- Carries a servo's torque into a robot arm's fork or turntable.
- Datum: the servo's raised face, z = 0, on its shaft's axis.
- The shaft has a 24-tooth spline, 5.76 mm over the tips and 5.26 mm at the roots, from z = −0.3 to 2.85. At its foot an 8 mm shoulder stops the horn. Round it is a recess 10.5 mm wide and 0.5 mm deep.
- An M3 screw with a 7 mm head goes into the shaft's end.
- The driven sheet lies at z = 5.0 and has an 8 mm opening, which must be centred on the shaft.
- It is held by 2-56 screws in four holes, evenly spaced on a 16.7 mm circle. Two 2 mm spring pins on that circle, opposite each other and midway between those holes, take the torque.
- Torque up to 2.8 N m, both ways.
- 2,000 a year.

Only 3.15 mm of spline is available, so the horn must use all of it. A 9.5 mm hub reaches down into the servo's recess for that. At 2.8 N m the spline carries about 1,010 N on 24 teeth that overlap the shaft's by 0.23 mm, or some 58 MPa. Aluminium 6061-T6 stands this, and it turns, broaches and taps well.

The disc is 22 mm across and 3.5 mm thick, with its back 1.5 mm clear of the servo. Each pin takes 2.8 / (2 × 0.00835) = 168 N, which over 2 x 3.5 mm of disc is 24 MPa. The pins leave the four tapped holes with clamping only.

A pilot 7.8 mm across and 0.8 mm high enters the sheet's 8 mm opening and centres it. The M3 screw's head would drop through that opening, so it bears on the pilot instead. The horn can then be pinned to its sheet first and pushed onto the servo afterwards.

The model, in build123d:

```python
"""Driving horn. The pilot centres a fork or the turntable, and two spring pins clock it and carry the torque.

z = 0 is the middle of the servo, 19.15 mm (FIELD) below its raised face.
"""

import math
from build123d import *

INCH = 25.4
UNC2 = 0.086 * INCH
SPRING_PIN_D = 2
PATTERN_R = 16.7 / 2
PATTERN_BORE = 8
SERVO_H = 38.3
FIELD = SERVO_H / 2  # the raised middle of each broad face
RECESS_DEPTH = 0.5
BOSS_FACE = FIELD - RECESS_DEPTH
SPLINE_TEETH = 24
SPLINE_D = 5.8
SPLINE_ROOT = 5.3
HUB_D, HUB_FOOT = 9.5, BOSS_FACE + 0.2
HORN_D, HORN_BACK, HORN_FACE = 22, FIELD + 1.5, FIELD + 5
PILOT_D, PILOT_H = PATTERN_BORE - 0.2, 0.8  # on the driving horn; the centre screw bears on it
HORN_SEAT_D = 7.5
BUSH_D = 6
BREAK = 0.3
ON_FLOOR = (Align.CENTER, Align.CENTER, Align.MIN)


def polar(r, angle, about=(0, 0)):
    return about[0] + r * math.cos(math.radians(angle)), about[1] + r * math.sin(math.radians(angle))


def ring_of(r, count, start=0):
    return [polar(r, start + 360 * k / count) for k in range(count)]


PIN_HOLES = ring_of(PATTERN_R, 2, -45)


def spline_points(play=0):
    return [polar((SPLINE_ROOT if k % 2 else SPLINE_D) / 2 - play, 180 * k / SPLINE_TEETH) for k in range(2 * SPLINE_TEETH)]


def wheel(disc, back, face, seat, splined, hub=True, turn=0):
    """A disc with four tapped holes. The centre screw's seat is sunk in its face, or stands on it as a pilot."""
    with BuildPart() as p:
        with BuildSketch(Plane.XY.offset(back)):
            add(disc)
        extrude(amount=face - back)
        if hub:
            with Locations((0, 0, HUB_FOOT)):
                Cylinder(HUB_D / 2, back - HUB_FOOT, align=ON_FLOOR)
        with Locations((0, 0, face)):
            if seat > face:
                Cylinder(PILOT_D / 2, seat - face, align=ON_FLOOR)
            else:
                Hole(HORN_SEAT_D / 2, face - seat)
        with BuildSketch(Plane.XY.offset(HUB_FOOT)):
            if splined:
                Polygon(*spline_points(), align=None)
            else:
                Circle(BUSH_D / 2)
        extrude(amount=seat - HUB_FOOT, mode=Mode.SUBTRACT)
        with Locations(*[(x, y, back) for x, y in ring_of(PATTERN_R, 4, turn)]):
            Cylinder(UNC2 / 2, face - back, align=ON_FLOOR, mode=Mode.SUBTRACT)
    return p.part


def horn_disc():
    with BuildSketch() as s:
        Circle(HORN_D / 2)
    return s.sketch


with BuildPart() as p:
    add(wheel(horn_disc(), HORN_BACK, HORN_FACE, HORN_FACE + PILOT_H, splined=True))
    rings = p.edges().filter_by(GeomType.CIRCLE)
    chamfer(rings.group_by(SortBy.RADIUS)[-1] + rings.group_by(Axis.Z)[-1], BREAK)
    with Locations(*[(x, y, HORN_FACE) for x, y in PIN_HOLES]):
        Hole(SPRING_PIN_D / 2)

result = p.part
```
